Each hollow arm of a drone is screwed to the hub's plates, and its 1.8 mm wall is too thin to hold a thread. This piece lies inside the arm's root, against roof or floor, and takes the screws: M4 x 12, at 104, 133 and 162 mm from the hub's centre and 16 mm either side of the arm's middle; against the floor the pair at 133 mm is left out. They first pass a 3 mm plate and the wall. At peak rotor thrust a screw can pull with 1.5 kN. The flat inside the root is 41.4 mm wide and is reached only from the open end, at 92 mm. With two in each of six arms, 1,200 are needed a year, and every gram flies.

One plate with all six threads stays in line while the screws are started, which six loose nuts inside a closed arm would not. It is laser-cut from 6.35 mm 6061-T6 and tapped in a jig.

The screws have 12 - 3 - 1.8 = 7.2 mm left, so they use the full thickness. At 1.5 kN, some 60 mm² of thread sees about 25 N/mm². The pull presses the plate against the arm's wall, so it doesn't depend on a bond.

The outline is 70 x 41 mm with 3 mm corners, which slides along the 41.4 mm flat. A 60 x 23 mm window takes out 23 g, nearly half the blank, or about 280 g over twelve pieces. It leaves 2.5 mm beside each thread, as much as there is on the outer side.

CAD program (FreeCAD, mm):

```python
"""Root insert. A nut plate; one lies inside the arm's roof and one on its floor."""

import FreeCAD as App
import Part
from FreeCAD import Vector

INSERT_X, INSERT_W, INSERT_T, INSERT_WINDOW = (98, 168), 41, 6.35, (60, 23, 4)
ROOT_SCREW_X, ROOT_SCREW_Y = (104, 133, 162), 16
BOTH = (1, -1)


def pad(length, width, radius, height, at=(0, 0, 0)):
    """A rounded rectangle, raised to a height."""
    corner = Vector(*at) - Vector(length / 2, width / 2, 0)
    box = Part.makeBox(length, width, height, corner)
    upright = [e for e in box.Edges if e.BoundBox.ZLength > height / 2]
    return box.makeFillet(radius, upright)


def root_screws(rows=ROOT_SCREW_X):
    return [(x, s * ROOT_SCREW_Y) for x in rows for s in BOTH]


drilled = True

middle = (sum(INSERT_X) / 2, 0, 0)
plate = pad(INSERT_X[1] - INSERT_X[0], INSERT_W, 3, INSERT_T, middle)
plate = plate.cut(pad(*INSERT_WINDOW, INSERT_T, middle))
if drilled:
    for x, y in root_screws():
        plate = plate.cut(Part.makeCylinder(2, INSERT_T, Vector(x, y, 0)))

result = plate
Part.show(result)
```
